A 4 kg battery pack, 200 mm wide, is pushed up from below into a robot's base and must be held from above by two identical straps across its width. They sit 55 mm either side of its middle; the pack is 160 mm deep. Datum: the mounting plate's top face at the pack's centre. The pack's top is at 86 mm, and soft foam will go between it and the strap. M4 threads in the plate are at x ±115.

One strap also carries the pack's connector: its body, 24 × 16 mm, passes down at x −72, its flange must sit at 92 mm, and its two M3 screws are 34 mm apart along the strap, at x −89 and −55. If the robot is turned over in transport, each strap holds 20 N. Indoors. 7,200 a year.

The connector's height fixes the strap's upper face at 92 mm, and the pack's top at 86 mm leaves 6 mm. With 2 mm sheet, 4 mm remains for foam; a 6 mm pad is squeezed by a third and keeps the pack from rattling.

Galvanised steel comes protected and needs no finishing after laser and brake. The strap is a bridge with outward feet, each with a 4.5 mm hole. The legs stand 0.5 mm off the pack's sides, so they also locate it sideways.

It is 40 mm wide. With 20 N in the middle of a 203 mm span, bending is about 38 MPa, well within this steel.

The connector's opening is 24.6 × 16.6 mm, with 0.3 mm of play all round, and its M3 holes are tapped straight into the sheet. Every strap has them, though only one is used: that saves a second part and the chance of a mix-up.

The part in OpenSCAD (millimetres):

```openscad
// Battery strap. Both straps are alike; the rear one carries the battery's plug.
//
// The origin is on the plate's top face under the strap's own middle, 55 mm in y from the pack's centre.

$fn = 96;

SIDES = [1, -1];
PAN_Z = 26;
PAN_T = 4;
PAN_TOP = PAN_Z + PAN_T;
BATTERY = [200, 160, 90];
CRADLE_T = 2;
PAD_GAP = 4;
BATTERY_PLAY = 0.5;
BATTERY_Z = PAN_Z;
STRAP_W = 40;
STRAP_BOLT = 115;
PACK_PLUG_X = -72;
PACK_PLUG = [24, 16];
PACK_PLUG_PITCH = 34;
CLEAR_M4 = 4.5;
eps = 0.01;

STRAP_H = BATTERY_Z + BATTERY[2] + PAD_GAP + CRADLE_T - PAN_TOP;

leg = (BATTERY[0] + CRADLE_T) / 2 + BATTERY_PLAY;
top = STRAP_H - CRADLE_T / 2;
foot = STRAP_BOLT + 9;

// The corners of a right half, followed by their mirror images.
function both_sides(corners) = concat(
    corners,
    [for (i = [len(corners) - 1 : -1 : 0]) [-corners[i][0], corners[i][1]]]
);

// A rectangle with round corners.
module oblong(width, height, radius) {
    offset(r = radius)
        square([width - 2 * radius, height - 2 * radius], center = true);
}

// The area below a bent sheet's middle line, with every bend rounded.
module below(points, radius) {
    offset(r = -radius) offset(delta = radius)
        offset(r = radius) offset(delta = -radius)
            polygon(points);
}

// The section of a bent sheet about its middle line; the inside radius is given in thicknesses.
module folded(points, thickness, inside = 1) {
    radius = (inside + 0.5) * thickness;
    difference() {
        offset(delta = thickness / 2) below(points, radius);
        offset(delta = -thickness / 2) below(points, radius);
    }
}

// The strap's section, cut off square at the ends of its feet.
module section() {
    margin = 20;
    intersection() {
        folded(both_sides([
            [foot + margin, -margin],
            [foot + margin, CRADLE_T / 2],
            [leg, CRADLE_T / 2],
            [leg, top]
        ]), CRADLE_T);
        translate([-foot, -1])
            square([2 * foot, STRAP_H + 2]);
    }
}

difference() {
    rotate([90, 0, 0])
        linear_extrude(STRAP_W, center = true)
            section();

    for (s = SIDES)
        translate([s * STRAP_BOLT, 0, -eps])
            cylinder(d = CLEAR_M4, h = CRADLE_T + 2 * eps);

    translate([PACK_PLUG_X, 0, STRAP_H - CRADLE_T - eps]) {
        linear_extrude(CRADLE_T + 2 * eps)
            oblong(PACK_PLUG[0] + 0.6, PACK_PLUG[1] + 0.6, 2);
        for (s = SIDES)
            translate([s * PACK_PLUG_PITCH / 2, 0, 0])
                cylinder(d = 3, h = CRADLE_T + 2 * eps);
    }
}
```
